- Keeps granules and soil off an engine hood when the tilting hopper behind it is raised.
- Datum: the rear face of two frame posts, the centreline, and the ground. Each post has M6 threads 263 mm from the centreline, 630 and 660 mm up. The hood is 560 mm wide and 740 mm high.
- The hopper is 864 mm wide. Its front rim swings at 374 mm radius about an axis 225 mm behind the datum and 450 mm up, and comes to 11 mm behind the datum.
- A 16 mm clutch lever, centred 614 mm up, pivots 180 mm left of the centreline, 27 mm behind the datum. It rests against this part. Its cable passes 230 mm left, 625 mm up. The plate it pivots on passes under this part from 170 to 248 mm left, its top 605.5 mm up.
- Shaking, spilled loads, corrosion. 300 a year.

The raised hopper leans toward the hood, so a flat board alone would let granules run round its ends. I fold two wings rearward, 270 mm long and 560 mm apart, which dip inside the wider hopper. Their lower edges rise from 770 to 888 mm and clear the swinging rim by about 9 mm. A load spilled outside the wings is not caught.

The board rises to 1,020 mm. It is 3 mm S235, thin enough to leave over 7 mm to the rim at its nearest, yet stiff enough to stand on four M6 screws near its foot. A 20 mm lip along each wing's top stiffens the free edge. It starts 36 mm behind the board, to leave room for a separate 30 mm strip that is welded up the outside of each wing.

Below, an apron is folded back at 45 degrees and throws what slides down clear of the engine bay. It ends 150 mm left of the centreline, short of the clutch lever, so what slides down the last 124 mm on that side can still fall into the bay. Beside it the board reaches down to 607 mm, so the clutch lever has a face to rest on, with a 20 mm notch for its cable. One laser-cut blank gives all of this with five folds.

CAD program (build123d, mm):

```python
"""Headboard."""

import math
from functools import cache
from build123d import *

SKIN = 1.9
SHEET = 3.04
CLEAR = {6: 6.6, 8: 9, 10: 11, 12: 13.5, 16: 17.5}
POST = 30
HOOD_Y = 280
BODY_Y = HOOD_Y - SKIN
POST_Y = BODY_Y - POST / 2
BOARD_SCREW_Z = (630, 660)
BOARD_TOP, BOARD_LOW, WING_STRIP, WING_LIP = 1020, 590, 30, 20
WING_REACH, WING_DROP, WING_LOW = 270, 28, (770, 888)  # the wings dip into the raised hopper
WAVE = 0.5
TOOL_LEVER = (27, -180, 614)
TOOL_LEVER_ROD = 16
TOOL_CABLE_AT = 50
UP = (0, 0, 1)
REAR = (1, 0, 0)
SIDES = (-1, 1)


def folded(faces, t, r):
    """Flanges and bends of a sheet. Each face is a list of corners, anticlockwise seen from the side where the metal lies, and shares one edge with an earlier face."""
    sharp = [[Vector(p) for p in face] for face in faces]
    normals = [sum((a.cross(b) for a, b in zip(face, [*face[1:], face[0]])), Vector()).normalized() for face in sharp]
    flat, solids = list(sharp), []
    for k in range(1, len(sharp)):
        j, p, q = next((j, p, q) for j in range(k) for p, q in zip(sharp[j], [*sharp[j][1:], sharp[j][0]]) if p in sharp[k] and q in sharp[k])
        along, angle = (q - p).normalized(), normals[j].get_angle(normals[k])
        convex = normals[j].cross(normals[k]).dot(along) > 0
        radius, spans = r if convex else r + t, []
        setback = radius * math.tan(math.radians(angle / 2))
        for m, inward in ((j, normals[j].cross(along)), (k, along.cross(normals[k]))):
            kept, cuts = [], []
            for a, b in zip(flat[m], [*flat[m][1:], flat[m][0]]):
                da, db = (a - p).dot(inward) - setback, (b - p).dot(inward) - setback
                kept += [a] if da > 0 else []
                if da * db < 0:
                    kept.append(a + (b - a) * (da / (da - db)))
                    cuts.append((kept[-1] - p).dot(along))
            flat[m] = kept
            spans.append(sorted(cuts))
        start = p + normals[j].cross(along) * setback
        a, b = start + along * max(s[0] for s in spans), start + along * min(s[-1] for s in spans)
        centre = start + normals[j] * (-radius if convex else radius)
        section = Face(Wire.make_polygon([a, b, b + normals[j] * t, a + normals[j] * t]))
        solids.append(Solid.revolve(section, angle, Axis(centre, along if convex else -along)))
    return [Solid.extrude(Face(Wire.make_polygon(face)), n * t) for face, n in zip(flat, normals)] + solids


def boss(d, length, spots, along=UP, mode=Mode.ADD):
    add([Solid.make_cylinder(d / 2, length, Plane(Vector(spot), z_dir=along)) for spot in spots], mode=mode)


def drill(d, depth, spots, along=UP):
    boss(d, depth, spots, along, Mode.SUBTRACT)


@cache
def make_headboard():
    y, low, apron, (wire, _) = HOOD_Y, TOOL_LEVER[2] + 20, (-150, HOOD_Y - 8), TOOL_CABLE
    root, tip = [(x, BOARD_TOP - WING_DROP * x / WING_REACH) for x in (WING_STRIP + 6, WING_REACH)]
    wing = [(0, BOARD_TOP), (0, WING_LOW[0]), (WING_REACH, WING_LOW[1]), tip, root]
    lip = [(*root, 0), (*tip, 0), (*tip, WING_LIP), (*root, WING_LIP)]
    edge = [(-y, WING_LOW[0]), (-y, BOARD_TOP), (y, BOARD_TOP), (y, WING_LOW[0]), (y, low), (apron[1], low), (apron[1], BOARD_LOW), (apron[0], BOARD_LOW), (apron[0], TOOL_LEVER_SEAT + 2)]
    edge += [(wire + 10, TOOL_LEVER_SEAT + 2), (wire + 10, low), (wire - 10, low), (wire - 10, TOOL_LEVER_SEAT + 2), (6 - y, TOOL_LEVER_SEAT + 2), (6 - y, low), (-y, low)]
    with BuildPart() as board:
        faces = [[(SHEET + x, s * y, z) for x, z in wing[::-s]] for s in SIDES]
        faces += [[(SHEET + x, s * (y + out), z) for x, z, out in lip[::-s]] for s in SIDES]
        faces.append([(SHEET, apron[0], BOARD_LOW), (SHEET, apron[1], BOARD_LOW), (48, apron[1], BOARD_LOW - 44), (48, apron[0], BOARD_LOW - 44)])
        add(folded([[(SHEET, *corner) for corner in edge], *faces], SHEET, SHEET))
        drill(CLEAR[6], SHEET, [(0, s * POST_Y, z) for s in SIDES for z in BOARD_SCREW_Z], REAR)
    return board.part


TOOL_LEVER_SEAT = TOOL_LEVER[2] - TOOL_LEVER_ROD / 2 - WAVE
TOOL_CABLE = (TOOL_LEVER[1] - TOOL_CABLE_AT, TOOL_LEVER[2] + 11)

result = make_headboard()
```
